An aircraft's 8 g pilot camera hangs between two upright plates, one each side. Design that plate, the same for both sides. Datum is the camera's pivot, x aft and y up, sizes in mm.

The lower deck's top face is at y = −12.5 and that deck is 2.5 thick. The upper deck's underside is at y = 16.5 and it is 2 thick. Each deck has a slot to locate the plate: 2.2 wide, 8.2 of usable length, centred at x = 2. Standoffs begin 12 ahead of the pivot.

An M2 x 6 screw with a 0.3 washer passes through the plate into a hole 4 deep in the camera. It is both pivot and clamp. The decks shelter the camera, so the load is its own weight in hard turns, about 0.6 N. We have no carbon laminate. 3,000 a year.

With so little load, the screw and the slots decide the plate. It is routed from phenolic laminate 2 mm thick. That slides into the 2.2 mm slots, and the screw then enters the camera by 3.7 mm of its 4 mm. In a 1.5 mm plate it would bottom before it clamped.

The plate is 29 mm high and stands between the decks on its shoulders. Tabs 8 mm long enter both slots and stop 0.2 mm short of the decks' outer faces. No fastener is needed, because the decks trap it.

A router leaves a radius in inside corners, which would hold the shoulders off the decks. Small round reliefs at the foot of each tab remove it. The front edge lies 7.5 mm ahead of the pivot, clear of the standoffs, and the rear edge is waisted. The pivot hole is 2.2 mm. Being flat, the plate fits either side.

The part in OpenSCAD (millimetres):

```openscad
// Camera plate. Lies flat about the camera's pivot: x runs aft, y up.

$fn = 96;

BOTTOM_T = 2.5;
ARM_T = 5;
CLAMP_T = 2;
TOP_T = 2;
BOTTOM_Z = 3.5;
ARM_Z = BOTTOM_Z + BOTTOM_T;
CLAMP_Z = ARM_Z + ARM_T;
DECK_Z = CLAMP_Z + CLAMP_T;
BAY_H = 22;
TOP_Z = DECK_Z + BAY_H;
M2_CLEAR = 2.2;
INSIDE_R = 1.1;  // radius of the reliefs beside the tabs
CAMERA_Y = -70.5;  // the pivot's place on the aircraft, y aft and z up
CAMERA_Z = 18.5;
CHEEK_T = 2;
CHEEK_FRONT = 7.5;
CHEEK_BACK = 11;
TAB_L = 8;
TAB_Y = CAMERA_Y + 2;

function xy(c) = [c[0], c[1]];
function unit(v) = v / norm(v);

// Points of the arc that rounds corner c between its neighbours.
function arc(before, c, after, radius) =
    let (
        u = unit(before - c),
        v = unit(after - c),
        half = acos(u * v) / 2,
        centre = c + unit(u + v) * radius / sin(half),
        start = c + u * radius / tan(half) - centre,
        from = atan2(start[1], start[0]),
        sweep = (cross(v, u) > 0 ? 1 : -1) * (180 - 2 * half),
        steps = ceil($fn * abs(sweep) / 360)
    )
    [for (i = [0 : steps]) centre + radius * [cos(from + sweep * i / steps), sin(from + sweep * i / steps)]];

// A face from corners [x, y] or [x, y, radius].
module outline(corners) {
    n = len(corners);
    polygon([
        for (i = [0 : n - 1])
            let (c = corners[i])
            each len(c) > 2
                ? arc(xy(corners[(i + n - 1) % n]), xy(c), xy(corners[(i + 1) % n]), c[2])
                : [c]
    ]);
}

low = ARM_Z - CAMERA_Z;
high = TOP_Z - CAMERA_Z;
a = TAB_Y - CAMERA_Y - TAB_L / 2;
b = TAB_Y - CAMERA_Y + TAB_L / 2;

module plate() {
    linear_extrude(CHEEK_T)
        difference() {
            outline([
                [-CHEEK_FRONT, low, 1],
                [a, low],
                [a, low - BOTTOM_T + 0.2, 0.5],
                [b, low - BOTTOM_T + 0.2, 0.5],
                [b, low],
                [CHEEK_BACK, low, 1],
                [CHEEK_BACK, low + 4, 2],
                [6, 0, 8],
                [CHEEK_BACK, high - 4, 2],
                [CHEEK_BACK, high, 1],
                [b, high],
                [b, high + TOP_T - 0.2, 0.5],
                [a, high + TOP_T - 0.2, 0.5],
                [a, high],
                [-CHEEK_FRONT, high, 1]
            ]);
            for (x = [a - INSIDE_R, b + INSIDE_R], y = [low, high])
                translate([x, y])
                    circle(INSIDE_R);  // reliefs, so that the shoulders seat
            circle(M2_CLEAR / 2);
        }
}

plate();
```
